In a breaker's trip-free drive, a pair of rockers ties the knee's roller pin to a pin on the trip latch, 122 mm away, and lets the knee fold when the latch swings 45°; 1,200 are needed a year. Both pins are 9.95 mm thick where the rockers turn, and each rocker runs beside a main link whose outer face is 11.25 mm from the drive's middle plane, with bearing housings starting at 20 mm. With the breaker closed, the main links press on the roller with 4 kN, 6.35° off the line of the cam's push, and the rockers, at 50° to that line, hold the difference; the drive stands in a dry box.

Only a small part of the knee's force reaches the rockers: 4,000 N x sin 6.35° / sin 50° = 580 N in tension, or 290 N each. A flat link is enough, and two of them, one on each side, keep the pull central on the roller and the latch.

Each is laser-cut from 4 mm S355, with round ends 21 mm across. Beside a hole 11 x 4 mm of steel remain, which see about 7 N/mm². At 4 mm the rocker also leaves room for clips and pin ends before the bearing housings.

The two holes are reamed to 10 mm after cutting, since they turn on the pins without bushes and their distance sets how straight the knee stands. With 0.05 mm of play they move freely.

Tumbling takes off the burrs, and zinc protects the link, with the bores masked to keep their size.

The model, in FreeCAD:

```python
"""Rocker. The origin is on the roller pin's axis, halfway through the rocker's thickness, which in the drive is 13.5 mm from the middle plane."""

import FreeCAD as App
import Part
from FreeCAD import Vector

ROCKER_T = 4
PIN_D = 10
ROCKER_L = 122


def arm(length, radius, z):
    """Two round ends and their tangents."""
    root = [Vector(0, radius, z), Vector(-radius, 0, z), Vector(0, -radius, z)]
    tip = [Vector(length, -radius, z), Vector(length + radius, 0, z), Vector(length, radius, z)]
    return Part.Face(Part.Wire([
        Part.Arc(*root).toShape(),
        Part.LineSegment(root[2], tip[0]).toShape(),
        Part.Arc(*tip).toShape(),
        Part.LineSegment(tip[2], root[0]).toShape(),
    ]))


length = ROCKER_L
thickness = ROCKER_T

link = arm(length, 10.5, -thickness / 2).extrude(Vector(0, 0, thickness))
for x in (0, length):
    link = link.cut(Part.makeCylinder(PIN_D / 2, thickness + 2, Vector(x, 0, -thickness / 2 - 1)))

result = link
Part.show(result)
```
